A rat trap's tunnel has 21 cross hoops of 1.1 mm steel wire at 12.7 mm pitch, 254 mm from first to last. This part ties them together lengthwise, and 24 are spread round each tunnel. Together they must leave no opening that passes a 15 mm ball. At each end a panel hinges on the last hoop, with its inner face 1.8 mm beyond the hoop's axis, and must swing past the ends of these parts. The door slams against the lowest ones in the walls with up to 0.9 J. With 50,000 traps a year, 1,200,000 are needed, for use in damp sheds.

This is a straight piece of 1.1 mm S355 wire, cut from coil and resistance-welded to every hoop. Matching the hoop's diameter lets both wires soften together, and 12.7 mm spacing leaves 11.6 mm openings.

Each weld sinks the wire 0.5 mm into the hoop, so their axes end up 0.6 mm apart. The seats in its underside show this, with a little squeezed-out metal, 1.3 mm across, round each one. Anything that slides along a hoop has to stop short of that flash.

The wire is 255.4 mm long. Its ends stand 0.7 mm beyond the axes of the end hoops, which is only 0.15 mm past their outside. That leaves 1.1 mm to the panel's inner face at the hinge, so the panel can swing. The wire is plated with the whole tunnel, after welding.

The model, in CadQuery:

```python
"""Line wire."""

import cadquery as cq

PITCH = 12.7
MESH_D = 1.1
HOOPS = 21
TUNNEL_L = (HOOPS - 1) * PITCH
STUB = 0.7  # wire beyond the axis of the last crossing: the ends are trimmed all but flush
SET_DOWN, FLASH_D = 0.5, 1.3  # each weld sinks the line wire onto the hoop and squeezes out a little flash
LAY = MESH_D - SET_DOWN

line = (
    cq.Workplane("YZ", origin=(-STUB, 0, 0))
    .circle(MESH_D / 2)
    .extrude(TUNNEL_L + 2 * STUB)
)

# the flash and the seat of each weld
for i in range(HOOPS):
    flash = (
        cq.Workplane("YZ", origin=(i * PITCH, 0, 0))
        .circle(FLASH_D / 2)
        .extrude(FLASH_D / 2, both=True)
    )
    line = line.union(flash)

seats = (
    cq.Workplane("XZ")
    .pushPoints([(i * PITCH, -LAY) for i in range(HOOPS)])
    .circle(MESH_D / 2)
    .extrude(FLASH_D, both=True)
)

result = line.cut(seats)
```
